- Job: join the end of a cutting head's top tie to the side frame, so that the two can be unscrewed. A head has two such ends, and a machine two heads; 24 a year.
- Datum: the tie's axis.
- On one side is the end of the tie, a 50.8 mm square tube in 304 stainless.
- On the other side is a 9.53 mm cheek plate with four clearance holes for M8, 76 apart across and 36 apart in height. M8 × 20 screws come through it from outside.
- The faces at both ends of a tie set the distance between the cheeks, and must be parallel.
- Load if the blade lift is driven onto its stops: 1,950 N of shear and 127 N m of twist about the axis.
- Daily washdown.

Welding will pull any flange out of square, so this one is made to be finished afterwards. It is sawn from 304 flat bar, 100 × 63.5 mm, and welded to the tube. Then its outer face is milled and the threads are cut on the whole tie. The finished thickness is 11 mm.

That thickness suits the screws: 20 - 9.53 leaves 10.5 mm of thread engaged, and no tip stands out behind.

The 100 mm length carries the four M8 threads clear of the tube. Their edges lie 8.6 mm outside its wall, which leaves room for the weld. Each screw sits 42 mm from the axis, so the twist asks 127/(4 × 0.042) = 756 N of it and the shear another 488 N. Friction under tightened M8 screws carries that.

The model, in CadQuery:

```python
"""Tie flange. Its face toward +z is milled on the welded tie, to the length between the cheeks."""

import cadquery as cq

TUBE_64 = 63.5
TIE_FLANGE = (100, TUBE_64)
TIE_FLANGE_T = 11
TIE_BOLTS = (76, 36)


result = (
    cq.Workplane("XY")
    .rect(*TIE_FLANGE)
    .extrude(TIE_FLANGE_T)
    .faces(">Z")
    .workplane(origin=(0, 0, TIE_FLANGE_T))
    .rarray(*TIE_BOLTS, 2, 2)
    .hole(8)
)
```
